This conductor leads the current of a 48 V battery from the last cell of a row to a fixed busbar. There is one at each end of the string, so 2,000 a year.

Take the cell's pole as the datum. It has an M6 stud and a flat seat 16 mm across. The busbar's joint is 90.25 mm away, in line with the row and level with the pole's seat: a tab 25 mm wide with an M8 bolt. Both are fastened from above.

The current is 157 A continuous, in a closed case without a fan, in rooms up to 40 °C. Cells vary by ±0.5 mm in thickness and swell over their life, which shifts the pole along the row. The pole must not be loaded by that.

Near the conductor's middle, steel parts pass 5.7 mm below the level of the seats, and at one of the two conductors a screw head, its edge 12.5 mm from the centreline, comes up to 1.7 mm below that level, so an insulating sleeve 46 mm long goes on there. There are 37 mm of room above the seats and 28 mm to each side of the centreline.

The pole moves and the busbar does not, so the conductor has to flex. It is a stack of 15 copper foils, each 25 × 0.2 mm. Their 75 mm² carry 157 A at 2.1 A/mm². Bending singly, the foils are (3 / 0.2)² = 225 times softer than a solid 3 mm bar.

A straight stack would still be stiff along its length. In the middle it therefore rises 10 mm in a hump with a 16 mm crest, which opens or closes as the pole shifts. The hump points up, away from the steel parts.

The ends are pressure welded into solid blocks, so that the fasteners clamp firm copper. Their holes are slots with 2 mm between centres, 6.6 mm wide for M6 and 9 mm for M8. They take up the cells' tolerance at assembly, before anything is tightened.

The foils are stacked over a former, welded, punched and tinned, so no dedicated forming die is needed for 2,000 a year.

The part in build123d (millimetres):

```python
"""Pole bar. The origin lies midway between the two slots, level with the seats, and z points up; the pole's M6 stud is at y = -45.125, the M8 bolt at y = 45.125."""

from itertools import pairwise
from build123d import *

Z = Vector(0, 0, 1)
SIDES = (-1, 1)
CLEAR = {3: 3.4, 4: 4.5, 5: 5.5, 6: 6.6, 8: 9}
HEIGHT = 705
SHEET = 2
CEILING = HEIGHT - SHEET
CELL_T = 71.7
ROW = 8
SEPARATOR = (175, 204, 0.5)
CELL_PAD, PAD_SQUEEZE = (170, 200, 3), 1  # microcellular polyurethane, 100 kPa when squeezed by a quarter
CELL_GAP = SEPARATOR[2] + CELL_PAD[2] - PAD_SQUEEZE
CELL_PITCH = CELL_T + CELL_GAP
STACK = ROW * CELL_PITCH + CELL_GAP  # the pads press a new row with 4.3 kN; 3 kN if every cell is 0.5 thin, 7 kN if 0.5 thick
PLATE_T = 8
STACK_REAR = SHEET + PLATE_T
STACK_MID = STACK_REAR + STACK / 2
BAR_W, BAR_T, BAR_CORNER, BAR_SLOT = 25, 3, 3, 2
HUMP_H = 10
HUMP_CREST = 16
INSULATOR_H = 25
BAR_TOP = CEILING - INSULATOR_H  # bars under the panel hang from this level
JOINT_Z = BAR_TOP - 20  # the row of M8 joints that face the lid


def spread(pitch, count, middle=0):
    """Evenly spaced values about a middle."""
    return [middle + (k - (count - 1) / 2) * pitch for k in range(count)]


def band(points, wide, radius=None):
    """A band of even width along a centre line: the section of folded sheet. The inner radius is its width unless given."""
    line, radius = [Vector(p) for p in points], radius or wide
    ways = [(b - a).normalized() for a, b in pairwise(line)]
    normals = [Z.cross(way) for way in ways]
    mitres = [(a + b) / (1 + a.dot(b)) for a, b in pairwise([normals[0], *normals, normals[-1]])]
    right, left = ([p + m * (side * wide / 2) for p, m in zip(line, mitres)] for side in SIDES)
    with BuildSketch() as section:
        Polygon(*right, *reversed(left), align=None)
        for k, (a, b) in enumerate(pairwise(ways), 1):
            inner, outer = (left[k], right[k]) if a.cross(b).Z > 0 else (right[k], left[k])
            fillet(section.vertices().sort_by_distance(inner)[0], radius)
            fillet(section.vertices().sort_by_distance(outer)[0], radius + wide)
    return section.sketch


CELL_ZS = spread(CELL_PITCH, ROW, STACK_MID)


def hump(long, thick):
    """The section of a humped link, or of the sleeve round it."""
    half = [(long / 2, BAR_T / 2), (HUMP_CREST / 2 + HUMP_H, BAR_T / 2), (HUMP_CREST / 2, BAR_T / 2 + HUMP_H)]
    return Plane.YZ * band([(-y, z) for y, z in half] + half[::-1], thick, BAR_T - (thick - BAR_T) / 2)


pitch = JOINT_Z - CELL_ZS[-1]
threads = (6, 8)

with BuildPart() as bar:
    extrude(hump(pitch + BAR_W, BAR_T), amount=BAR_W / 2, both=True)
    ends = bar.edges().filter_by(Axis.Z).group_by(Axis.Y)
    fillet(ends[0] + ends[-1], BAR_CORNER)
    with BuildSketch():
        for y, thread in zip(spread(pitch, 2), threads):
            with Locations((0, y)):
                SlotCenterToCenter(BAR_SLOT, CLEAR[thread], rotation=90)
    extrude(amount=BAR_T, mode=Mode.SUBTRACT)

result = bar.part
```
